Please design the foot on which a piezo actuator stands inside our gas valve. It passes the actuator's thrust to a fixed bridge, and a spring pack pushes it up against the actuator so that the ceramic is always compressed. The ceramic must not be bent.

Heights are from the bridge's flat top, on the valve's axis. The bridge is 5 mm wide and split across its middle by a 0.4 mm gap.

- Spring pack: disc springs, 10 mm outside and 5.2 inside, standing at 4.2 on a step in the surrounding tube. Fitted length 3.0 mm, force 110 N.
- Tube: bore 8.2 mm below the step, 10.2 above. It slides 0.04 mm up and down.
- Actuator: a hard steel dome of 2 mm radius, lowest point at 8.85. The flat end of its can is 2 mm higher.

The dome presses with 260 N when the valve opens, or 1,600 N if it jams; all but 110 N of that reaches the bridge. The place is dry, at 5 to 50 °C. Yearly need: 1,500.

A small dome pressing with 260 N calls for a hard seat. I chose a headed pin in 440C, turned, hardened to 55 HRC and then ground on the foot, which sets its length after hardening.

The head has a 120° cup, 4 mm across. The dome touches it on a circle 2 mm in diameter, centres itself and can still tilt, so a small misalignment does not bend the ceramic. Some 300 N normal to that 6.3 mm line gives a contact pressure of roughly 900 MPa, and over 2,000 in a jam, which would dent a soft stainless steel.

The 5 mm stem passes through the springs and keeps them centred. Its flat foot spans the gap and loads both halves of the bridge. The head is 10 mm across, so it is guided in the 10.2 mm bore. Its underside lies at 7.2 mm, where the fitted springs end. At 2.5 mm thick it stays 1.2 mm below the can. Total length is 9.7 mm.

The model, in OpenSCAD:

```openscad
// Preload pin.

$fn = 96;

EDGE = 0.2;
RIM_Z = 19;
SEAT_DROP = 0.12;  // RIM_Z to PRESSER_T only place the tube in the valve; they cancel out of the pin's length
SEAT_Z = RIM_Z - SEAT_DROP;
FOIL = 0.25;
PRESSER_T = 1.1;
WELL_Z = 5;
STEP_Z = 17;
CLOSING_L = 3.3;
PRELOAD_L = 3;
BRIDGE_T = 4.5;
TUBE_Z = SEAT_Z + FOIL + PRESSER_T;
PIN_Z = TUBE_Z + WELL_Z + CLOSING_L + BRIDGE_T;
PIN_D = 5;
PIN_HEAD_D = 10;
PIN_HEAD = 2.5;
CUP_D = 4;
CUP_ANGLE = 120;
PIN_L = TUBE_Z + STEP_Z + PRELOAD_L + PIN_HEAD - PIN_Z;
CUP_DEEP = CUP_D / 2 / tan(CUP_ANGLE / 2);

module pin() {
    rotate_extrude()
        polygon([
            [0, 0],
            [PIN_D / 2 - EDGE, 0],
            [PIN_D / 2, EDGE],
            [PIN_D / 2, PIN_L - PIN_HEAD],
            [PIN_HEAD_D / 2, PIN_L - PIN_HEAD],
            [PIN_HEAD_D / 2, PIN_L],
            [CUP_D / 2, PIN_L],
            [0, PIN_L - CUP_DEEP]
        ]);
}

pin();
```
